A polyester membrane 0.2 mm thick has to be held against the underside of a vacuum frame along its two 620 mm sides, and released again when it is worn. Measured in from the frame's outer edge, M3 threads lie at 8 mm, four to a side and 173 mm apart about the middle; a foam seal begins at 19 mm, and the strips on the two short sides end 14.5 mm from the long edges. A glass plate begins 14 mm in, with its top 3.2 mm below the membrane, and must not be touched when the frame is shut; half a bar of vacuum draws the membrane down and inwards, the frame is lifted by hand, and 400 pieces are needed a year.

Screws alone would hold the film at four points and let it pucker and tear between them. A continuous strip keeps it flat against the frame along the whole side, and comes off with a hex key when the membrane is changed. It grips firmly only near the screws, which take the inward pull: 2 mm of aluminium is too limber to press hard on the film midway between them.

It is a flat bar, 616 x 12 x 2 mm, laser cut from 5052 aluminium and anodised black. In steel it would be nearly three times as heavy, on a frame that is lifted by hand.

- **Width:** centred on the screws, 12 mm covers 2 to 14 mm from the frame's edge. It stops where the glass begins, 5 mm short of the seal and 0.5 mm short of the strips on the short sides.
- **Thickness:** 2 mm leaves its underside 1.2 mm above the level of the glass.
- **Holes:** 3.4 mm for M3, with 4.3 mm of metal on either side.
- **Corners:** rounded to 1.5 mm, so they do not nick the film.

The part in build123d (millimetres):

```python
"""Long clamp strip. The origin is at its middle, on the screw line 8 mm in from the frame's edge; its top, z = 2, lies against the membrane."""

from build123d import *

W = 620
D = 540
M3 = 3.4
CLAMP_W, CLAMP_T, CLAMP_IN, CLAMP_PITCH = 12, 2, 8, 173
CLAMPS = {"Long": (W - 4, 4), "Short": (D - 2 * CLAMP_IN - CLAMP_W - 1, 3)}  # length, screws
CUT = Mode.SUBTRACT
kind = "Long"

length, screws = CLAMPS[kind]
with BuildPart() as strip:
    with BuildSketch():
        RectangleRounded(length, CLAMP_W, 1.5)
        with GridLocations(CLAMP_PITCH, 0, screws, 1):
            Circle(M3 / 2, mode=CUT)
    extrude(amount=CLAMP_T)

result = strip.part
```
